This part is the lid and handle of a stirring and pouring lid for litre paint cans; everything else mounts on it. Datum: can axis and the underside facing the rim; spout toward +x, z up, mm.

- Can: 108 across, opening 85; a 2 mm gasket lies between.
- Stirrer shaft: 8 mm, 7.5 above z = 9; its fork rests at z = 37.6.
- Two lock stems, 10.6 mm, at y = ±33. They turn 110° and rise 1.9; the bores hold them down against 13.4 mm, 53 N springs.
- Sliding gate on a flat at z = 33.2, 33.5 between its skirts, travel 15.1.
- Thumb lever, 23.4 wide, on a 4 mm pin at x = -41.6, z = 7.1. It turns 30° and must stop there under 100 N.
- Lever's return spring: 10.5 mm, its foot at x = -58, z = 4.
- Air vent at x = -31.8: a foam seat, 9 mm across and 3 thick, its top at z = 7.6; a plug on the lever shuts it.
- Leaf spring that holds the gate down: on a post at x = 15, top at z = 35.6, with a 2.9 x 9.5 tapping screw.
- Cup seals round shaft and stems: 2.1 mm wide, 2.6 high, pressed in from below.
- Gloved hand carries a 15 N can behind it.
- Solvent paint.
- Moulds: two side slides at most.
- 200,000 a year.

One injection moulding in 30% glass-filled nylon 6 does it all: it bears solvents, and a separate handle would need a second mould and a joint.

An 84 mm ring centres the lid in the 85 mm opening, with a groove above it for the gasket. The flange is 1.8 mm thick and as wide as the can. The shaft runs in a moulded bore 36.6 mm long, tapering from 8.3 to 7.7 mm to follow the shaft's two diameters.

Each lock bore has two lugs whose soles hold the stem down. Unlocked, half of each sole carries: 53 N on about 4 mm² is 13 MPa, which I accept.

The lever lies in a channel open upward, so the main pull forms it, and two ledges stop its cheeks. The grip is 25 mm wide. Nine slots a side, drawn by the two slides, leave a 1.7 mm web and keep the walls even. The grip's front stays 33 mm or more from the can for gloved fingers.

The model, in build123d:

```python
"""Body."""

from math import radians, tan
from build123d import *

WALL, DRAFT = 1.8, 1
FLANGE_D, FLANGE_T, RING_D, RING_H = 108, 1.8, 84, 5
DOME_D, DOME_TOP, CROWN_R, SHOULDER_R, BLEND = 84.6, 16, 160, 12, 1
GASKET_T = 2
GASKET_GROOVE = 82.8
PAD_X, PAD_HALF, PAD_TOP, PAD_SLOPE = (-65.3, -15), 21.3, 14.5, 3.5  # the pads beside the handle carry the pivot
PAD_POCKET = (-53.2, 16.4, 13.2, 4.8, 8.5)  # x, y, length, width, depth
BOSS_D, NECK_D, NECK_TOP = 13.6, 11.8, 37.6
BEARING_D, GLAND_Z = 8.3, -1.6  # the bore is moulded to size, and tapers to fit the shaft's two diameters
SEAL_W = 2.1
SEAL_H = 2.6
DECK_Z, SPOUT_BACK, SPOUT_HALF = 33.2, -3, 16.5
NOSE_FOOT = [(52, 17.1), (58, 9), (61.5, 0)]
NOSE_LIP = [(53.4, SPOUT_HALF), (66.5, 9.5), (75, 0)]
MOUTH_FOOT = [(51, 14.2), (57, 7.8), (60, 0)]
MOUTH_LIP = [(52.8, 14.5), (65, 8), (72, 0)]
THROAT_D, SHUT_OFF = 79.2, 3  # where the mouth meets the dome's room, and the draft there
POST_X, POST_D, POST_TOP = 15, 7, 35.6
VENT_Z = 7.6
VENT_SEAT_D = 9
VENT_SEAT_T = 3
PLUG_D = 4.2
HANDLE = [
    ((-92.8, -111.5), (-123.8, -111.5), 12.5, 4, 5), ((-92.9, -108.5), (-126, -108.5), 12.5, 4, 5), ((-93.6, -104), (-127.2, -104), 12.5, 4, 5),
    ((-95.6, -96), (-127.6, -96), 12.5, 4, 5), ((-97.2, -86), (-127.5, -86), 12.5, 4, 5),
    ((-97.7, -75), (-126.9, -75), 12.5, 4, 5), ((-97.5, -64), (-126, -64), 12.5, 4, 5.2),
    ((-97.1, -55), (-125.3, -55), 12.5, 4, 5.6), ((-96.2, -48), (-124.8, -48), 12.6, 4, 6),
    ((-93, -42.5), (-124.5, -42.5), 12.7, 4, 6.5), ((-88.8, -38.5), (-124.3, -38), 12.9, 4, 7),
    ((-87.4, -34), (-124.4, -33), 13.1, 4, 8), ((-89.9, -27.5), (-125.2, -27), 13.5, 4, 9.5),
    ((-90.8, -20), (-127.2, -19), 14, 4, 11), ((-89.7, -12.5), (-128, -7), 14.2, 4, 10.5),
    ((-85.9, -6.3), (-125, 10), 14.2, 4, 11), ((-80, -2.6), (-110, 27), 14.2, 4, 9),
    ((-72.5, -0.5), (-86, 36), 14.2, 4, 6), ((-63, 0.2), (-66, 37), 14.2, 4, 4),
    ((-50, 0.5), (-50, 37), 14.2, 4, 4), ((-36, 0.5), (-36, 37), 14.2, 4, 4),
    ((-24, 0.5), (-24, 37), 14.2, 4, 4), ((-15, 0.5), (-15, 37), 14.5, 4, 4),
    ((-8, 0.5), (-8, 37), 15.3, 4, 4), ((-2, 0.5), (-2, 37), 16.4, 4, 4)]
RIM = [(0, 26), (-37, 25), (-65, 22.2), (-84, 17.6), (-103.5, 6.4), (-119, -9), (-131, -24.5)]
CHANNEL = [(30, -125.6, 12.2), (-15, -124.9, 11.7), (-30, -122, 10.6)]  # z, rear end, half width
FLOOR_Z = 2.2
FLOOR = [(-63, FLOOR_Z), (-74, 1.8), (-82, -0.7), (-88, -5), (-92, -12), (-93.2, -20), (-93.6, -31)]
SLOT_TOP, SLOT_PITCH, SLOT_H, WEB = -34.8, 8.3, 5.3, 1.7
RIM_EDGE, SLOT_EDGE = 1, 0.5
SLOTS = [(-119.2, -90.8), (-120.8, -96.9), (-121.7, -99.7), (-122.2, -100.2), (-122.8, -100.5),
         (-123.3, -100.6), (-123.7, -100.1), (-123.7, -99.2), (-123, -97.8)]
RIB, RIB_HALF = [(-116, -47), (-116, -77), (-106.5, -106)], 8.5
BUTT_POCKET = (-108.4, 24.4, 18.5, 5.6)  # middle, length, width, depth
PIVOT = (-41.6, 7.1)
PIN_BORE = 3.96
PIN_TIP = -17.5
LEVER_TURN = 30
LEVER_UNDER = [(-117, 34), (-108, 35.1), (-98, 36.2), (-86, 36.7), (-76.5, 35.5), (-66.5, 32.6), (-56, 27.9), (-47.5, 23.3)]
LEDGE_X, LEDGE_T, LEDGE_Y = -68, 2.4, 7.2  # the two ledges that stop the lever
NOTCH = (-29.2, 33.4)
WIRE_D = 2
SPRING_FOOT, SPRING_HEAD = (-58, 4), (-51.5, 33)
RETURN_SPRING = dict(wire=1.3, outer=10.5, active_coils=10, free_length=39)  # 10 to 20 N at the thumb
LOCK_Y, TOWER_D, TOWER_TOP = 33, 17.8, 29
LOCK_TURN = 110
LOCK_RISE = 1.9
RAMP_Z = 16.5
RAMP_TURN = 60
LUG_SPAN = 34
STEM_D = 10.3
CORE_D = 6.2
SEAT_Z = 20
LAND_D = 10.6
GUIDE_Z = -RING_H
FOOT_AIM = 150
LOCK_SPRING = dict(wire=1.5, outer=13.4, active_coils=6, free_length=30)  # 40 N on the chime after friction
SCREW_D = 2.9
SCREW_L = 9.5
PILOT_D = 2.6
SHAFT_D = 8
KEEPER_X = NOTCH[0] - (WIRE_D + SCREW_D) / 2 - 0.15
RECESS = (LOCK_TURN + LUG_SPAN) / 2  # half the angle of the stem's recess
SPRING_AXIS = Vector(SPRING_HEAD[0] - SPRING_FOOT[0], 0, SPRING_HEAD[1] - SPRING_FOOT[1]).normalized()
NOTCH_OPEN, *UNDER_OPEN = (Vector(PIVOT) + (Vector(point) - Vector(PIVOT)).rotate(Axis.Z, LEVER_TURN) for point in (NOTCH, *LEVER_UNDER))
LOCKS = [Rot(Z=turn) * Pos(0, -LOCK_Y) for turn in (0, 180)]
UP = (Align.CENTER, Align.CENTER, Align.MIN)


def level(z):
    return Plane.XY.offset(z)


def cone(d, z0, z1, draft=DRAFT):
    """A round of diameter d at z0 that narrows toward z1."""
    way = 1 if z1 > z0 else -1
    plane = Plane((0, 0, z0), x_dir=(1, 0, 0), z_dir=(0, 0, way))
    if not draft:
        return Solid.make_cylinder(d / 2, abs(z1 - z0), plane)
    return Solid.make_cone(d / 2, d / 2 - abs(z1 - z0) * tan(radians(draft)), abs(z1 - z0), plane)


def prow(back, nose, z):
    """A plan with straight sides from x = back, and a pointed nose of two arcs."""
    other = [(x, -y) for x, y in nose]
    with BuildSketch(level(z)) as plan:
        with BuildLine():
            Polyline(nose[0], (back, nose[0][1]), (back, other[0][1]), other[0])
            ThreePointArc(other)
            ThreePointArc(nose)
        make_face()
    return plan.sketch.face()


def sector(r, half_angle):
    with BuildSketch() as plan:
        with BuildLine():
            arc = CenterArc((0, 0), r, -half_angle, 2 * half_angle)
            Polyline(arc @ 1, (0, 0), arc @ 0)
        make_face()
    return plan.sketch


def ramp(z, start):
    """What lies under a lock's helical ramp, which rises from height z at the angle start."""
    with BuildSketch(level(z)) as plan:
        add(sector(STEM_D + 1, RECESS).rotate(Axis.Z, start + RECESS))
        Circle(CORE_D / 4, mode=Mode.SUBTRACT)
    return Solid.extrude_linear_with_rotation(plan.sketch.face(), (0, 0, z), (0, 0, LOCK_RISE), RAMP_TURN)


def handle_section(front, back, half, r_front, r_back):
    """Crowned front and back for the side slides, and a little narrower toward the back."""
    a, b = Vector(front[0], 0, front[1]), Vector(back[0], 0, back[1])
    length, crown = (b - a).length, 0.9
    rear = half - length * tan(radians(0.7))
    with BuildSketch(Plane(a, x_dir=b - a, z_dir=(b - a).cross(Vector(0, 1, 0)))) as section:
        with BuildLine():
            ThreePointArc((crown, half), (0, 0), (crown, -half))
            Line((crown, -half), (length - crown, -rear))
            ThreePointArc((length - crown, -rear), (length, 0), (length - crown, rear))
            Line((length - crown, rear), (crown, half))
        make_face()
        fillet(section.vertices().group_by(Axis.X)[0], r_front)
        fillet(section.vertices().group_by(Axis.X)[-1], r_back)
    return section.sketch.face()


def under_rim(reach):
    """All that lies under the curved rim of the handle."""
    with BuildPart() as part:
        with BuildSketch(Plane.XZ):
            with BuildLine():
                Spline(RIM)
                Polyline(RIM[-1], (-150, RIM[-1][1]), (-150, -130), (RIM[0][0], -130), RIM[0])
            make_face()
        extrude(amount=reach, both=True)
    return part.part


def handle():
    with BuildPart() as slots:
        with BuildSketch(Plane.XZ.offset(WEB / 2)):
            for i, (back, front) in enumerate(SLOTS):
                with Locations(((back + front) / 2, SLOT_TOP - i * SLOT_PITCH)):
                    SlotOverall(front - back, SLOT_H)
        extrude(amount=14, taper=-0.7)
        with BuildSketch(Plane.XZ):
            Polygon(*[(x - WEB / 2, z) for x, z in RIB], *[(x + WEB / 2, z) for x, z in RIB[::-1]], align=None)
        extrude(amount=RIB_HALF, dir=(0, -1, 0), taper=DRAFT, mode=Mode.SUBTRACT)
        mirror(about=Plane.XZ)
    with BuildPart() as part:
        loft([handle_section(*row) for row in HANDLE])
        fillet(part.faces().sort_by(Axis.Z)[0].edges(), 2.5)
        add(under_rim(20), mode=Mode.INTERSECT)
        fillet([e for e in part.edges(Select.NEW) if e.center().X < SPOUT_BACK], RIM_EDGE)
        add(slots.part, mode=Mode.SUBTRACT)
        fillet(part.edges(Select.NEW), SLOT_EDGE)
        x, length, width, depth = BUTT_POCKET
        with BuildSketch(level(HANDLE[0][0][1])):
            with Locations((x, 0)):
                RectangleRounded(length, width, 2)
        extrude(amount=depth, taper=2 * DRAFT, mode=Mode.SUBTRACT)
    return part.part


def channel():
    """The room in the handle for the lever, open upward."""
    with BuildPart() as part:
        for z, back, half in CHANNEL:
            with BuildSketch(level(z)):
                with BuildLine():
                    ThreePointArc((back + half, half), (back, 0), (back + half, -half))
                    front = SPOUT_BACK - 0.3 + (z - CHANNEL[0][0]) * tan(radians(DRAFT))
                    Polyline((back + half, -half), (front, -half), (front, half), (back + half, half))
                make_face()
        loft(ruled=True)
        with BuildSketch(Plane.XZ):
            with BuildLine():
                Spline(FLOOR, tangents=[(-1, 0), (-0.05, -1)], tangent_scalars=(1, 1))
                Polyline(FLOOR[-1], (0, FLOOR[-1][1]), (0, FLOOR_Z), FLOOR[0])
            make_face()
        extrude(amount=20, both=True, mode=Mode.SUBTRACT)
    return part.part


def dome(diameter, foot, inset=0):
    """A crown with a round shoulder that stands on z = foot; inset gives its inner face."""
    top, r = DOME_TOP - inset, diameter / 2
    brow = (r - (top - foot) * tan(radians(DRAFT)), top - r * r / (2 * CROWN_R))
    with BuildPart() as part:
        with BuildSketch(Plane.XZ) as profile:
            with BuildLine():
                TangentArc((0, top), brow, tangent=(1, 0))
                Polyline(brow, (r, foot), (0, foot), (0, top))
            make_face()
            fillet(profile.vertices().sort_by(Axis.X)[-2], SHOULDER_R - inset)
        revolve(axis=Axis.Z)
    return part.part


def room():
    """The paint side of the lid: under the dome and the pads, and up the spout to its mouth."""
    with BuildPart() as under_pads:
        with BuildSketch():
            Rectangle(DOME_D, 2 * (PAD_HALF - WALL), align=(Align.MAX, Align.CENTER))
        extrude(amount=PAD_TOP, taper=3 * DRAFT)
        add(cone(THROAT_D - 0.4, FLANGE_T, PAD_TOP - 2 * WALL, SHUT_OFF), mode=Mode.INTERSECT)
    with BuildPart() as part:
        with BuildSketch(level(FLANGE_T)):
            with Locations((SPOUT_BACK + WALL, 0)):
                Rectangle(50, 2 * (SPOUT_HALF - WALL) + 1, align=(Align.MIN, Align.CENTER))
        extrude(amount=DECK_Z - WALL - FLANGE_T, taper=DRAFT)
        add(cone(THROAT_D + 0.2, FLANGE_T, DECK_Z, SHUT_OFF), mode=Mode.INTERSECT)
        add(under_pads.part)
        add(dome(THROAT_D + 0.4, -RING_H, WALL))
        with BuildSketch(level(20)):
            with Locations((SPOUT_BACK + WALL + 0.6, 0)):
                Rectangle(60, 2 * (CHANNEL[0][2] + WALL), align=(Align.MAX, Align.CENTER))
        extrude(amount=-20, taper=DRAFT, mode=Mode.SUBTRACT)
        add(cone(SHAFT_D + 2 * (SEAL_W + WALL + 0.2), DECK_Z, GLAND_Z), mode=Mode.SUBTRACT)
        add(cone(POST_D - 1, DECK_Z, POST_TOP - SCREW_L - 2).moved(Pos(POST_X, 0)), mode=Mode.SUBTRACT)
        with BuildSketch(level(20)):  # the stems' guides, tied to the ring
            with Locations(*LOCKS):
                Circle(LAND_D / 2 + SEAL_W + WALL)
                Rectangle(TOWER_D - 2, STEM_D, align=(Align.CENTER, Align.MAX))
        extrude(amount=GUIDE_Z - 20, taper=DRAFT, mode=Mode.SUBTRACT)
    return part.part


def mouth():
    """The pouring mouth, which widens upward to the pointed lip."""
    with BuildPart() as part:
        loft([prow(POST_X, MOUTH_FOOT, FLOOR_Z), prow(POST_X, MOUTH_LIP, DECK_Z)])
        add(cone(THROAT_D - 0.2, FLANGE_T, DECK_Z + 1, SHUT_OFF), mode=Mode.SUBTRACT)
    return part.part


def gland(d, z):
    """The seat of the cup seal round a diameter d, open downward at z."""
    return cone(d + 2 * SEAL_W, z, z + SEAL_H, 0)


def spring_seat(at, way, root):
    """A slanted pad that rises from z = root, with a peg for the return spring."""
    seat = Plane((at[0], 0, at[1]), z_dir=SPRING_AXIS * way)
    bore = RETURN_SPRING["outer"] - 2 * RETURN_SPRING["wire"]
    with BuildPart() as part:
        add(cone(RETURN_SPRING["outer"] + 1.5, root, at[1] + 2 * way, 2 * DRAFT).moved(Pos(at[0], 0)))
        split(bisect_by=seat, keep=Keep.BOTTOM)
        with Locations(seat):
            Cone(bore / 2 - 0.15, bore / 2 - 1.05, 3, align=UP)
        add(cone(4, at[1] + 5 * way, root + way, 2 * DRAFT).moved(Pos(at[0] + 0.4 * way, 0)), mode=Mode.SUBTRACT)
    return part.part


with BuildPart() as pad:
    with BuildSketch():
        with BuildLine():
            rear = ThreePointArc((PAD_X[0] + 1, PAD_HALF), (PAD_X[0], 0), (PAD_X[0] + 1, -PAD_HALF))
            Polyline(rear @ 1, (PAD_X[1], -PAD_HALF), (PAD_X[1], PAD_HALF), rear @ 0)
        make_face()
    extrude(amount=20, taper=3 * DRAFT)
    split(bisect_by=Plane((PAD_X[1], 0, PAD_TOP), z_dir=(-tan(radians(PAD_SLOPE)), 0, 1)), keep=Keep.BOTTOM)
    fillet(pad.faces().sort_by(Axis.Z)[-1].edges().sort_by(Axis.X)[0], 7)
    fillet([e for e in pad.edges() if abs(e.center().Y) > 1 and e.center().Z > 1 and e.center().X < PAD_X[1] - 2], 2.5)
with BuildPart() as lugs:  # half of each sole lies on the stem's flats, half on its ramp; the stem's ribs stop on the flanks
    with BuildSketch(level(RAMP_Z)):
        add(sector(STEM_D / 2 + 1, LUG_SPAN / 2))
        Circle(CORE_D / 2 + 0.2, mode=Mode.SUBTRACT)
    extrude(amount=SEAT_Z - RAMP_Z)
    add(ramp(RAMP_Z, 0), mode=Mode.SUBTRACT)
    add(lugs.part.rotate(Axis.Z, 180))
with BuildPart() as ledges:  # the pressed lever's cheeks land on these
    with BuildSketch(level(FLOOR_Z - 1)):
        with Locations((LEDGE_X, LEDGE_Y)):
            Rectangle(LEDGE_T, CHANNEL[0][2] + 0.5 - LEDGE_Y, align=(Align.CENTER, Align.MIN))
    extrude(amount=20, taper=DRAFT / 2)
    with BuildSketch(Plane.XZ):
        with BuildLine():
            Spline(UNDER_OPEN)
            Polyline(UNDER_OPEN[-1], (UNDER_OPEN[-1].X, 30), (UNDER_OPEN[0].X, 30), UNDER_OPEN[0])
        make_face()
    extrude(amount=20, both=True, mode=Mode.SUBTRACT)
    mirror(about=Plane.XZ)
with BuildPart() as part:
    add(dome(DOME_D, 0))
    with Locations(*LOCKS):
        add(cone(TOWER_D, FLANGE_T, TOWER_TOP, 0.8))
    fillet(part.edges(Select.NEW), BLEND)
    loft([prow(SPOUT_BACK - 0.6, NOSE_FOOT, 0), prow(SPOUT_BACK, NOSE_LIP, DECK_Z)])
    fillet([e for e in part.edges(Select.NEW) if e.center().Z > 1 and abs(e.center().Y) > SPOUT_HALF], 1.5 * BLEND)
    Cylinder(FLANGE_D / 2, FLANGE_T, align=UP)
    add([cone(GASKET_GROOVE, 0, -GASKET_T, 0), cone(RING_D, -GASKET_T, -RING_H, 2 * DRAFT)])
    add(pad.part)
    add(handle())
    add(channel(), mode=Mode.SUBTRACT)
    add(ledges.part)
    add(cone(BOSS_D, FLANGE_T, DECK_Z - 0.5))
    add(cone(NECK_D, DECK_Z - 0.5, NECK_TOP))
    add(cone(POST_D, DECK_Z, POST_TOP).moved(Pos(POST_X, 0)))
    add([room(), mouth()], mode=Mode.SUBTRACT)
    # the shaft's bearing and its seal's gland, screw pilot
    add([cone(BEARING_D, GLAND_Z + SEAL_H, NECK_TOP, DRAFT / 2), gland(SHAFT_D, GLAND_Z)], mode=Mode.SUBTRACT)
    add(cone(PILOT_D, POST_TOP, POST_TOP - SCREW_L - 0.2, 0.8).moved(Pos(POST_X, 0)), mode=Mode.SUBTRACT)
    with Locations((KEEPER_X, 0)):  # the air vent, in a cup for its soft seat
        floor = VENT_Z - VENT_SEAT_T
        add(cone(VENT_SEAT_D + 2 * WALL, FLOOR_Z - 1, VENT_Z))
        add([cone(VENT_SEAT_D - 0.4, floor, VENT_Z, 0), cone(VENT_SEAT_D - 1, 0, floor - WALL, 5 * DRAFT), cone(PLUG_D, 0, floor)], mode=Mode.SUBTRACT)
    # stem bores, seal glands, spring seats and cam lugs
    with Locations(*LOCKS):
        add([cone(LAND_D + 0.35, GUIDE_Z, SEAT_Z), gland(LAND_D, GUIDE_Z)], mode=Mode.SUBTRACT)
        add(cone(LOCK_SPRING["outer"] + 0.8, TOWER_TOP, SEAT_Z), mode=Mode.SUBTRACT)
        add(lugs.part.rotate(Axis.Z, FOOT_AIM + 90 + LOCK_TURN / 2))
    # pivot bore from the far side, coring under the pads, spring seat
    with Locations(Plane.ZX * Pos(PIVOT[1], PIVOT[0], PIN_TIP)):
        Cylinder(PIN_BORE / 2, 2 * PAD_HALF, align=UP, mode=Mode.SUBTRACT)
    x, y, length, width, depth = PAD_POCKET
    with BuildSketch():
        with Locations((x, y), (x, -y)):
            RectangleRounded(length, width, 1.5)
    extrude(amount=depth, taper=DRAFT, mode=Mode.SUBTRACT)
    add(spring_seat(SPRING_FOOT, 1, FLOOR_Z - 1))

result = part.part
```
